A light basket hangs between two posts on a leather loop at each end, and each loop sits on one of these pegs. The loop is 4 mm wide and 1.5 thick, and its middle must hang 11 mm off the post's face. It has to stay put while the basket swings, yet pass over the peg's end by hand once the basket is lifted and the loop goes slack.

The post offers a level hole, 12 mm in diameter and 26.5 deep, square to its face. Basket and contents weigh 34 N, and one peg may have to take all of it while the other end is being hung. Indoor use, in plain sight, 300 a year.

Strength is not what sizes this peg. With 34 N at 11 mm from the face, the spigot sees 374 Nmm over a section modulus of 165 mm³, or 2.3 MPa. The shape follows from keeping the loop in place.

A round neck about 12.5 mm across has its lowest point 11 mm from the face, so the loop settles there by itself. The ball head is 24 mm across and stands nearly 6 mm above the neck all round, against a loop 1.5 thick. It is round, so a slack loop slides over it.

The peg is turned from oak rod in one chucking, with the grain along the axis. Its spigot is 11.9 x 25 mm, which leaves room for glue, and has a 0.8 mm lead. The 20 mm base covers the hole's edge. A fine line is turned round the head.

The part in FreeCAD (millimetres):

```python
"""Peg."""

import FreeCAD as App
import Part
from FreeCAD import Vector

PEG = [(0, 36), (8, 15), (8, 7), (10, 2.5), (10, 0)]
PEG_SPIGOT = (12, 25)
SPIGOT_FIT, SPIGOT_LEAD = 0.1, 0.8
PEG_LINE_AT, PEG_LINE_W = 24, 1  # a half-round line turned in the head


def peg_head_r():
    """Radius of the round head, centred on the axis."""
    (_, top), (x, z) = PEG[:2]
    return (x**2 + (top - z) ** 2) / (2 * (top - z))


def tangent_arc(edge, end):
    """Arc that runs on smoothly from the end of an edge to a point."""
    start = edge.valueAt(edge.LastParameter)
    tangent = edge.tangentAt(edge.LastParameter)
    chord = end - start
    # The middle of the arc lies halfway between the tangent and the chord
    halfway = tangent + chord / chord.Length
    middle = start + halfway * (chord.Length / halfway.Length**2)
    return Part.Arc(start, middle, end).toShape()


head_r = peg_head_r()
spigot_r = (PEG_SPIGOT[0] - SPIGOT_FIT) / 2
spigot_l = PEG_SPIGOT[1]

# A turning that sits on z = 0, with its spigot below
points = [Vector(x, 0, z) for x, z in PEG]
head = Part.Arc(points[0], Vector(head_r, 0, PEG[0][1] - head_r), points[1]).toShape()
neck = tangent_arc(head, points[2])
foot = tangent_arc(neck, points[3])
sides = Part.makePolygon([
    points[3],
    points[4],
    Vector(spigot_r, 0, 0),
    Vector(spigot_r, 0, SPIGOT_LEAD - spigot_l),
    Vector(spigot_r - SPIGOT_LEAD, 0, -spigot_l),
    Vector(0, 0, -spigot_l),
    points[0],
])
profile = Part.Face(Part.Wire([head, neck, foot] + sides.Edges))
turning = profile.revolve(Vector(0, 0, 0), Vector(0, 0, 1), 360)

line = Part.makeTorus(head_r, PEG_LINE_W / 2, Vector(0, 0, PEG_LINE_AT))

result = turning.cut(line)
Part.show(result)
```
